- Joins a lifting column to the sleeve of a boom over a bed, and carries the leg drive of a motorised trainer on the way.
- Datum: the middle of the column's front face, where this part is welded on. The column is 50 mm square and vertical.
- Boom sleeve: 50 mm square, 150 long. Its axis passes 306 mm in front of the datum and 554 mm above it, and dips 5 degrees toward the front.
- Leg crank: axis 256 mm in front and 212 mm above. Its welded bracket, 80 mm long, holds that axis 91 mm off the face it stands on.
- Two leads, 6 and 4 mm thick, run from the lower end to the boom and need protection.
- Bending at the lower end: about 700 N m at worst.
- 1,000 a year; indoor use, wiped down.

A straight line from the column's face to the underside of the sleeve leans 30 degrees. A 50 mm square tube on that line has its front face exactly 91 mm from the leg crank's axis, so the drive's bracket sits directly on it and no extra arm is needed.

The tube is S235, 50 x 50 x 2 mm. Its modulus is about 5,670 mm³, and 700 N m gives 123 MPa, about half of yield. The same width as column and sleeve lets the sides line up for welding.

It is sawn from stock, 611 mm long on its axis. The lower end is cut 60 degrees from square to lie on the column, the upper one 25 degrees to lie under the sleeve.

The leads run inside. They pass two 16 mm grommet holes, 130 and 570 mm up the axis. Both are in the middle of one side wall, where bending stress is lowest.

The model, in build123d:

```python
"""Mast.

Drawn upright: z is the tube's axis, -X its front, and the origin the middle of the column's front face. As welded it leans 30 degrees to the front.
MAST_Z, SLEEVE_X and SLEEVE_Z are measured from the floor under the column's middle, with the column at its lowest, x level and z plumb.
"""

import math
from collections import namedtuple
from build123d import *

def sin(degrees):
    return math.sin(math.radians(degrees))


def cos(degrees):
    return math.cos(math.radians(degrees))


DOWN = (Align.CENTER, Align.CENTER, Align.MAX)
TUBE_WALL = 2
TUBE_R = 4  # outer corner of welded tube
MAST = 50
MAST_LEAN = 30
MAST_Z = 602  # height at which its axis meets the column's front face
BOOM_DIP = 5
SLEEVE_X = -331
SLEEVE_Z = 1156
MAST_LENGTH = ((SLEEVE_Z - MAST_Z) * cos(BOOM_DIP) - (SLEEVE_X + MAST / 2) * sin(BOOM_DIP) - MAST / 2) / cos(MAST_LEAN - BOOM_DIP)
MAST_GROMMETS = (130, 570)  # the leads of hand drive and handset go in and come out
GROMMET_HOLE = 16
Bore = namedtuple("Bore", "side at d sunk", defaults=(0,))
SIDES = {"+X": (1, 0, 0), "-X": (-1, 0, 0), "+Y": (0, 1, 0), "-Y": (0, -1, 0)}
Tube = namedtuple("Tube", "wide high length bores start end wall", defaults=((), 0, 0, TUBE_WALL))
MAST_TUBE = Tube(MAST, MAST, MAST_LENGTH, tuple(Bore("+Y", at, GROMMET_HOLE) for at in MAST_GROMMETS), 90 - MAST_LEAN, BOOM_DIP - MAST_LEAN)


def seat(origin, z_dir, x_dir):
    return Plane(origin, x_dir=x_dir, z_dir=z_dir).location


def mouth(tube, hole):
    """The middle of a hole on the tube's outer face; z points out of the tube."""
    out = Vector(SIDES[hole.side])
    return seat((out.X * tube.wide / 2, out.Y * tube.high / 2, hole.at), out, (0, 0, 1))


tube = MAST_TUBE

with BuildPart() as piece:
    with BuildSketch(Plane.XY.offset(-tube.wide)):
        RectangleRounded(tube.wide, tube.high, TUBE_R)
        RectangleRounded(tube.wide - 2 * tube.wall, tube.high - 2 * tube.wall, TUBE_R - tube.wall, mode=Mode.SUBTRACT)
    extrude(amount=tube.length + 2 * tube.wide)
    split(bisect_by=Plane((0, 0, 0), z_dir=(-sin(tube.start), 0, cos(tube.start))), keep=Keep.TOP)
    split(bisect_by=Plane((0, 0, tube.length), z_dir=(-sin(tube.end), 0, cos(tube.end))), keep=Keep.BOTTOM)
    for hole in tube.bores:
        with Locations(mouth(tube, hole)):
            if hole.sunk:
                CounterSinkHole(hole.d / 2, hole.sunk / 2, 2 * tube.wall, 90)
            else:
                Cylinder(hole.d / 2, 2 * tube.wall, align=DOWN, mode=Mode.SUBTRACT)

result = piece.part
```
